Two clasps on a wallet chain need the same return spring, so that's 300 a year. It works hidden round the pivot.

Measured from the pivot axis: it sits in a round pocket 9.9 mm across and 5.3 mm deep, round a 6.8 mm arbor. One end must rest on a flat floor that passes 6.2 mm from the axis. The other end pushes in a groove tangent to the coil, 4.3 mm long, which turns with the moving part.

That part turns 40 degrees in one clasp and 35 in the other. Shut, I want at least 50 N mm so the clasp stays closed. Fully open, stay below 185 N mm at 35 degrees and 280 N mm at 40, or the thumb force gets too high. Plan for 20,000 openings, with sweat and rain getting in.

Sweat rules out plain spring steel, so this is hard 301 stainless wire, coiled on a former and stress-relieved.

Wire of 1.1 mm on a mean diameter of 8.5 mm gives a coil 9.6 mm outside and 7.4 mm inside, which fits between pocket and arbor. With 3.6 turns at 1.12 mm pitch it is 5.1 mm long. These are its sizes in place with the clasp shut, and the model shows it so, already wound up. Coil it with 24 degrees less turn: 3.53 turns on a mean diameter of 8.66 mm, 9.76 mm outside. Coiled as drawn, it would hold nothing shut.

The rate is 190,000 × 0.072 / 99.5 = 137 N mm per radian, or 2.4 per degree. Fitted with 24 degrees of wind-up it holds 58 N mm shut, and reaches 141 and 153 N mm open. It winds tighter as the clasp opens, and its bore then shrinks to about 7.15 mm, still clear of the arbor.

The legs are straight, 6 mm to the floor and 4 mm in the groove. At 153 N mm the wire sees about 1,300 MPa and springs back from about 1,350. That margin is thin, so the 20,000 openings have to be tested.

The model, in CadQuery:

```python
"""Spring. Torsion spring, wound tighter as the clasp opens.

Drawn in place with the clasp shut, wound up 24 degrees from its free shape.
"""

from math import cos, radians, sin
import cadquery as cq

DRUM_T = 6.5
WEB = 1.2
WIRE, COIL_D, COIL_PITCH = 1.1, 8.5, 1.12
FIXED_LEG, MOVING_LEG, FIXED_L, MOVING_L = -15, -50, 6, 4  # the legs' directions from the slot's floor, and their lengths
FULL_TURNS = 3
COIL_ANGLE = FULL_TURNS * 360 + 180 + FIXED_LEG - MOVING_LEG
COIL_TOP = DRUM_T / 2 - WEB - WIRE / 2 - 0.03
COIL_FOOT = COIL_TOP - COIL_PITCH * COIL_ANGLE / 360


def polar(radius, angle):
    return cq.Vector(radius * cos(radians(angle)), radius * sin(radians(angle)), 0)


def spring_ends():
    """Tip and root of the fixed leg, root and tip of the moving leg."""
    foot = polar(COIL_D / 2, FIXED_LEG - 90) + cq.Vector(0, 0, COIL_FOOT)
    top = polar(COIL_D / 2, MOVING_LEG + 90) + cq.Vector(0, 0, COIL_TOP)
    return foot + polar(FIXED_L, FIXED_LEG), foot, top, top + polar(MOVING_L, MOVING_LEG)


tip, foot, top, end = spring_ends()
coil = cq.Wire.makeHelix(
    COIL_PITCH, COIL_TOP - COIL_FOOT, COIL_D / 2, cq.Vector(0, 0, COIL_FOOT), lefthand=True
).rotate(cq.Vector(0, 0, 0), cq.Vector(0, 0, 1), FIXED_LEG - 90)
path = cq.Wire.assembleEdges(
    [cq.Edge.makeLine(tip, foot), *coil.Edges(), cq.Edge.makeLine(top, end)]
)
spring = (
    cq.Workplane(cq.Plane(origin=tip, normal=foot - tip))
    .circle(WIRE / 2)
    .sweep(path, isFrenet=True, transition="transformed")
)

result = spring
```
